This closes a round mist chamber in which peroxide solution is atomised. Origin at the chamber's centre.

The chamber's rim is flat from radius 97 to 111, with a soft gasket and six M4 screws on radius 104, the first at 30°. A blower on top pushes air in at about 100 Pa. It is 60 × 60, centred at (62, 0), with a 57 mm bore and M4 screws on 50 × 50 that reach 9 mm past its foot.

Mist leaves at the centre through a PP spigot, tail 43.8 and flange 58, which must be joined vapour-tight. Two hose fittings, M10 with 9 mm of thread, go in at (−30, 72) and (30, −72).

Dealers lift it off with spigot and blower attached. 150 a year.

PP resists the solution and can be welded to the PP spigot, which gives the tight joint without a seal. Nothing here needs a shaped surface, so a disc CNC-routed from sheet, with drilled and tapped holes, is enough. A laser would melt and taper the edges of 10 mm PP, and the spigot's tail has only 0.1 mm of room all round.

The plate is 10 thick. Both the blower's screws and the hose fittings bring 9 mm of thread, and soft plastic needs all of it. The thickness also keeps the edge flat between gasket screws about 104 mm apart. Air pressure is no load: 100 Pa on the chamber's area is about 3 N.

The disc has the rim's radius, 111. The central hole is 44, a close fit on the spigot's tail for welding. The air hole is 54, just inside the blower's bore, and leaves a 13 mm web to the centre.

The blower's threads end at radius 92.5, inside the gasket, so they do not break the seal.

CAD program (CadQuery, mm):

```python
"""Chamber lid."""

import math
import cadquery as cq

VENT_AT = (30, -72)
POT_FLANGE_R = 111
POT_SCREW_R = 104
LID_T = 10
FAN_X = 62
FAN_HOLES = 50
INLET_AT = (-30, 72)
CLEARANCE = {3: 3.4, 4: 4.5, 5: 5.5, 6: 6.6, 8: 9}


def sin(a):
    return math.sin(math.radians(a))


def cos(a):
    return math.cos(math.radians(a))


def grid(w, l, x=0, y=0):
    """The four corners of a hole pattern."""
    return [(x + i * w / 2, y + j * l / 2) for i in (-1, 1) for j in (-1, 1)]


def circle(r, count, start=0):
    return [(r * cos(start + 360 * k / count), r * sin(start + 360 * k / count)) for k in range(count)]


POT_SCREWS = circle(POT_SCREW_R, 6, 30)

LID_TAPS = {4: grid(FAN_HOLES, FAN_HOLES, FAN_X), 10: [INLET_AT, VENT_AT]}
LID_PILOT, LID_AIR = 44, 54

lid = (
    cq.Workplane("XY")
    .circle(POT_FLANGE_R)
    .pushPoints([(0, 0)]).circle(LID_PILOT / 2)
    .pushPoints([(FAN_X, 0)]).circle(LID_AIR / 2)
    .pushPoints(POT_SCREWS).circle(CLEARANCE[4] / 2)
)
for d, spots in LID_TAPS.items():
    lid = lid.pushPoints(spots).circle(d / 2)
lid = lid.extrude(LID_T)

result = lid
```
